Under a grill's base, an operator's console swings on an upright post. Design the piece that closes the post's lower end, holds the console's arm up, and ties the post to a stay.

From the post's axis, the stay stands 6 outward and 115 forward. The post is 25 across with an M8 thread in its end, the stay 12 across with an M6 thread. Both end faces lie 10 above the floor, and nothing may touch the floor, screw heads included (4.4 high for M8). A wave spring washer of 25 × 36 lies round the post and presses down with 300 N. The arm above it swings between 18° and 62° forward of straight out.

The console's weight loads the post's lower end sideways with about 800 N, and somebody who leans on the screen raises this to about 4 kN. The floor is washed daily. We make 150 a year.

There are only 10 mm to the floor, and an M8 button head takes 4.4 of them. Sheet of 3.04 mm leaves 2.5 mm free, so I use a flat plate of stainless 304, laser cut.

It has two holes, 9 mm for the post's screw and 6.6 for the stay's. Round the post it is wide enough to seat the whole spring washer, which presses the arm up and gives the swing its friction.

Nearly all of the sideways load stays in the post, which is (25 / 12)⁴ = 19 times as stiff as the stay, so the sheet sees little of it. The second screw keeps the plate from turning with the arm and slackening the first.

Toward the front the plate also spreads out under the arm, up to about 157 mm from the post's axis. All corners are rounded, by 12 to 22 mm.

CAD program (CadQuery, mm):

```python
"""Swivel plate. The floor is z = 0 and the post's axis stands at SWIVEL_AT; x points outward, y to the rear."""

import cadquery as cq

WALL = 3.04
CLEAR = {3: 3.4, 4: 4.5, 5: 5.5, 6: 6.6, 8: 9, 10: 11, 12: 13.5}
TUBE = 38.1
BASE_X = 348
INNER_X = BASE_X - WALL
LONG_X = INNER_X - TUBE / 2
SWIVEL_AT = (LONG_X, 265)
CONSOLE_ARM_Z = 30
STAY_AT = (LONG_X + 6, 150)

SWIVEL_PLATE_Z = CONSOLE_ARM_Z - TUBE / 2 - 1

# corners as (x, y, radius)
CORNERS = [(318, 138, 12), (378, 112, 22), (432, 168, 22), (345, 300, 15), (296, 300, 15), (296, 250, 15)]

plate = (
    cq.Workplane("XY", origin=(0, 0, SWIVEL_PLATE_Z - WALL))
    .polyline([(x, y) for x, y, _ in CORNERS])
    .close()
    .extrude(WALL)
)
for x, y, radius in CORNERS:
    corner = cq.selectors.NearestToPointSelector((x, y, SWIVEL_PLATE_Z - WALL / 2))
    plate = plate.edges("|Z").edges(corner).fillet(radius)

result = (
    plate.faces(">Z")
    .workplane(origin=(0, 0, 0))
    .pushPoints([SWIVEL_AT])
    .hole(CLEAR[8])
    .pushPoints([STAY_AT])
    .hole(CLEAR[6])
)
```
